- Two single wires leave the blower's compartment in a robot vacuum's dust bin, each through a notch in the side wall. Each exit must be sealed and the wire protected from the edge.
- Datum: the notch floor, at its middle. The wall is 2.2 mm thick.
- The notch is 2.1 mm wide at its floor and 2.4 mm wide at 2.8 mm height, where a flat cover closes it over the inner 1 mm of the wall. Beyond the cover's edge the notch is open above.
- The wire is 1.2 mm across. Its terminal is fitted afterwards.
- The compartment is up to 1,500 Pa below room pressure.
- The wire may be tugged from outside during assembly.
- It is dropped in from above before the cover goes on. 200,000 a year.

The notch tapers and the wire is round, so something elastic must fill the space between them. Rubber does this, and a little glue holds it in place.

The body is 2.8 mm high, like the notch under the cover. Its width is 2.69 mm, so the notch squeezes it by about 11 % at the top and 22 % at the floor. Rubber keeps its volume: with the wire it needs 7.4 mm² of section, and the notch has 6.3 mm². The body therefore bulges outward and upward, and the cover must be held down on it while it is fixed. That pressure seals the top. The bore is 1.25 mm, only 0.05 mm larger than the wire. It threads easily before the terminal is fitted, and the squeeze then closes it on the wire.

A 1 mm flange lies inside the compartment and overlaps the notch by at least 1.2 mm at the sides and below. It stops the grommet coming out when the wire is pulled. Its top is flush with the body, so it does not hold the cover up.

The grommet is pressed in a simple two-part mould that parts at the flange.

CAD program (build123d, mm):

```python
"""Lead grommet. The lead runs out along z, and y is up; the flange lies inside the compartment.
The origin is on the bore's axis at the wall's inner face, 1.4 above the notch floor."""

from math import radians, tan
from build123d import *

CUT = Mode.SUBTRACT
DRAFT = 0.6
TUB_WALL = 2.2
LEAD_NOTCH = (2.4, 2.8)


def outline(points, r=0):
    """A face through (x, y) corners; (mid x, mid y, x, y) is reached by an arc."""
    edges = []
    for a, b in zip(points, points[1:] + points[:1]):
        edges.append(Edge.make_three_point_arc(a[-2:], b[:2], b[2:]) if len(b) == 4 else Edge.make_line(a[-2:], b))
    face = Face(Wire(edges))
    return face.fillet_2d(r, face.vertices()) if r else face


def rect(x0, x1, y0, y1, r=0):
    return outline([(x0, y0), (x1, y0), (x1, y1), (x0, y1)], r)


def oblong(length, width, r=0):
    return rect(-length / 2, length / 2, -width / 2, width / 2, r)


def paired(solid, both):
    return Compound([solid, solid.mirror(Plane.XZ)]) if both else solid


def along(axis, *levels):
    """The sketch plane and levels of a feature that runs along X (y, z), Y (x, z) or Z (x, y)."""
    return {"X": Plane.YZ, "Y": Plane.XZ, "Z": Plane.XY}[axis], *(-v if axis == "Y" else v for v in levels)


def prism(face, start, end, draft=DRAFT, axis="Z"):
    plane, start, end = along(axis, start, end)
    solid = Solid.extrude(face.translate((0, 0, start)), (0, 0, end - start))
    if draft:
        sides = [f for f in solid.faces() if abs(f.normal_at().Z) < 0.5]
        solid = solid.draft(sides, Plane((0, 0, start), z_dir=(0, 0, end - start)), draft)
    return plane.location * solid


class Pad(BasePartObject):
    """An outline extruded from start to end, narrowing by the draft. both: on the left and on the right."""

    def __init__(self, face, start, end, mode=Mode.ADD, draft=DRAFT, axis="Z", both=False):
        super().__init__(paired(prism(face, start, end, draft, axis), both), mode=mode)


class Boss(BasePartObject):
    """A round boss or cored hole of diameter d at start, narrowing toward end."""

    def __init__(self, d, start, end, mode=Mode.ADD, draft=DRAFT, axis="Z", at=(0, 0), both=False):
        plane, start, end = along(axis, start, end)
        seat = Plane(plane.from_local_coords((*at, start)), z_dir=plane.z_dir * (end - start))
        height = abs(end - start)
        solid = Solid.make_cone(d / 2, d / 2 - height * tan(radians(draft)), height, seat) if draft else Solid.make_cylinder(d / 2, height, seat)
        super().__init__(paired(solid, both), mode=mode)


class Rod(Boss):
    """A true cylinder: a journal, a seat or a short hole."""

    def __init__(self, d, start, end, mode=Mode.ADD, **where):
        super().__init__(d, start, end, mode, draft=0, **where)


class Block(Pad):
    """An extrusion without draft."""

    def __init__(self, face, start, end, mode=Mode.ADD, **where):
        super().__init__(face, start, end, mode, draft=0, **where)


width, depth = LEAD_NOTCH
with BuildPart() as grommet:
    Block(rect(-width / 2 - 1.2, width / 2 + 1.2, -depth / 2 - 1.2, depth / 2), -1, 0)
    Block(oblong(1.12 * width, depth), 0, TUB_WALL)
    Rod(1.25, -1, TUB_WALL, CUT)

result = grommet.part
```
